A linear actuator hangs under a cross beam and lifts the mower's engine and deck. Two equal parts hold its upper eye between them. Design one; 400 a year are needed.

The datum is the pin's axis, which runs across the machine. The beam's flat underside is 24 mm above it. The beam is a 38 mm square steel tube with 4.5 mm corner radii, and its centre lies 15 mm from the axis toward the engine end. The actuator's eye is 26 mm wide. The pin has a 12 mm shoulder, 40 mm long, and must pass through both parts and the eye with a little end play.

At stall the actuator pulls down with 6.8 kN, shared by the pair. It swings about one degree as the deck moves. Mud and water reach the joint.

With one part on each side of the eye, the pin works in double shear and each part carries 3.4 kN. I cut a short lug from 6.35 mm S235 by laser and weld it under the beam. Two lugs and a 26.7 mm gap add up to 39.4 mm, which leaves the 40 mm shoulder 0.6 mm of play.

The eye has a 15 mm radius and a 12.3 mm hole. Beside the hole, 17.7 × 6.35 = 112 mm² carries the pull at 30 MPa. The pin presses on the hole with 3,400 / (12 × 6.35) = 45 MPa, low enough to do without a bush for one degree of swing.

The root is 38 mm wide and centred on the eye. Because the beam is offset and both corners are rounded, only about 16 mm lies flat on it. There the off-centre pull gives 3,400 / 99 + 27,900 / 256 = 143 MPa, so the weld must run all round and fill the rounded corner.

The part in FreeCAD (millimetres):

```python
"""Ram lug."""

import math

import FreeCAD as App
import Part
from FreeCAD import Vector

THICK = 6.35
TUBE = 38.1
BRIDGE_Z = 561
RAM_TOP = 518


def polar(r, degrees, about=(0, 0)):
    return about[0] + r * math.cos(math.radians(degrees)), about[1] + r * math.sin(math.radians(degrees))


def spans(wheels):
    """The straight runs of a band round wheels (x, y, r), anticlockwise; r is negative where the band's back lies on the wheel."""
    runs = []
    for a, b in zip(wheels, wheels[1:] + wheels[:1]):
        out = math.degrees(math.atan2(b[1] - a[1], b[0] - a[0]) - math.acos((a[2] - b[2]) / math.dist(a[:2], b[:2])))
        runs.append((polar(a[2], out, a), polar(b[2], out, b), out))
    return runs


def hull(wheels, x=0):
    """The face inside a band round wheels, drawn in the YZ plane at x."""
    runs = spans(wheels)
    edges = []
    for (start, end, out), (onward, _, turned), wheel in zip(runs, runs[1:] + runs[:1], wheels[1:] + wheels[:1]):
        middle = polar(wheel[2], out + (turned - out) % 360 / 2, wheel)
        edges.append(Part.LineSegment(Vector(x, *start), Vector(x, *end)).toShape())
        edges.append(Part.Arc(Vector(x, *end), Vector(x, *middle), Vector(x, *onward)).toShape())
    return Part.Face(Part.Wire(edges))


def eye_plate(length, width, bore, r, t):
    """A lug with its eye on the origin and its root toward +z."""
    outline = hull([(0, 0, r), (width / 2 - 3, length - 3, 3), (3 - width / 2, length - 3, 3)], -t / 2)
    plate = outline.extrude(Vector(t, 0, 0))
    eye = Part.makeCylinder(bore / 2, t + 2, Vector(-t / 2 - 1, 0, 0), Vector(1, 0, 0))
    return plate.cut(eye)


def make_ram_lug():
    return eye_plate(BRIDGE_Z - TUBE / 2 - RAM_TOP, 38, 12.3, 15, THICK)


result = make_ram_lug()
Part.show(result)
```
